Cutting height on a mower is set by a small gearmotor that turns a lifting screw through one pair of spur gears. This is the small gear. All heights are from the gearbox face, along the motor shaft.

- Shaft: 4 mm, 12 mm long, with a flat from 4 mm to its end (3.5 mm across).
- Mating gear: acetal, module 1, 36 teeth, 20 degrees, at 27 mm centre distance. It lies from 8 to 14 mm high and can rise 0.4 mm.
- Screw heads under the part reach 5.1 mm.
- Torque 0.07 N m, peak 0.105 N m; 300 rpm for some 15 s at a time.
- The part must not work its way off the shaft. There's no access once the cover is on.
- Dry, greased once; 20,000 a year.

The centre distance fixes 18 teeth of module 1. The peak tooth force is 105 / 9 = 12 N, and over 6 mm of mesh the root sees about 12 / (6 × 0.31) = 6 MPa. Moulded plastic is ample. I choose PA6 because it runs better on acetal than acetal does on itself.

The bore is 3.9 mm with the flat at 3.4 mm, 0.1 mm tight both ways, so it presses on without a screw. It is blind at 6 mm. The shaft's end stops it with its underside 6 mm above the gearbox, 0.9 mm clear of the screw heads.

A press fit in nylon can relax, so a shroud 20.6 mm across and 1.3 mm thick lies under the mating gear's teeth. If the pinion creeps up, the shroud meets that gear after 0.7 to 1.1 mm.

The pinion is 8 mm high in all. A ring-shaped recess from the top leaves an even hub and rim, so the teeth don't sink. The gate sits on the flat underside.

The model, in FreeCAD:

```python
"""Lift pinion. z = 0 is its underside, 6 mm above the gearbox face."""

import math
import FreeCAD as App
import Part
from FreeCAD import Vector

GEAR_MODULE = 1
PINION_TEETH = 18


def polar(r, degrees):
    return Vector(r * math.cos(math.radians(degrees)), r * math.sin(math.radians(degrees)), 0)


def turn(profile):
    """Revolves a profile of (radius, z) about Z."""
    points = [Vector(r, 0, z) for r, z in profile]
    face = Part.Face(Part.makePolygon(points + points[:1]))
    return face.revolve(Vector(0, 0, 0), Vector(0, 0, 1), 360)


def rod(d, z0, z1):
    return Part.makeCylinder(d / 2, z1 - z0, Vector(0, 0, z0))


def gear_face(teeth, backlash=0.15):
    """Involute teeth, 20 degrees; one tooth points along +x."""
    pitch = GEAR_MODULE * teeth / 2
    base, root, tip = pitch * math.cos(math.radians(20)), pitch - 1.25 * GEAR_MODULE, pitch + GEAR_MODULE
    involute = lambda r: math.degrees(math.tan(a := math.acos(min(base / r, 1))) - a)
    half = lambda r: 90 / teeth - math.degrees(backlash / 2 / pitch) + involute(pitch) - involute(r)
    radii = [root, max(base, root + 0.3), pitch, tip]
    edges = []
    for k in range(teeth):
        a, b = 360 * k / teeth, 360 * (k + 1) / teeth
        rising, falling = ([polar(r, a + way * half(r)) for r in radii] for way in (-1, 1))
        edges += [
            Part.LineSegment(rising[0], rising[1]).toShape(),
            Part.Arc(rising[1], rising[2], rising[3]).toShape(),
            Part.LineSegment(rising[3], falling[3]).toShape(),
            Part.Arc(falling[3], falling[2], falling[1]).toShape(),
            Part.LineSegment(falling[1], falling[0]).toShape(),
            Part.LineSegment(falling[0], polar(root, b - half(root))).toShape(),
        ]
    return Part.Face(Part.Wire(edges))


def flatted_hole(d, flat, z0, z1):
    beyond_flat = Part.makeBox(d, 2 * d, z1 - z0 + 2, Vector(flat - d / 2, -d, z0 - 1))
    return rod(d, z0, z1).cut(beyond_flat)


pinion = gear_face(PINION_TEETH).extrude(Vector(0, 0, 8))
# a shroud under the gear's teeth keeps it on
pinion = pinion.fuse(rod(GEAR_MODULE * (PINION_TEETH + 2.6), 0, 1.3)).removeSplitter()
pinion = pinion.cut(turn([(4.2, 2.5), (5.8, 2.5), (6, 8), (4, 8)]))
pinion = pinion.cut(flatted_hole(3.9, 3.4, 0, 6))  # blind: pressed home on the shaft's end

result = pinion
Part.show(result)
```
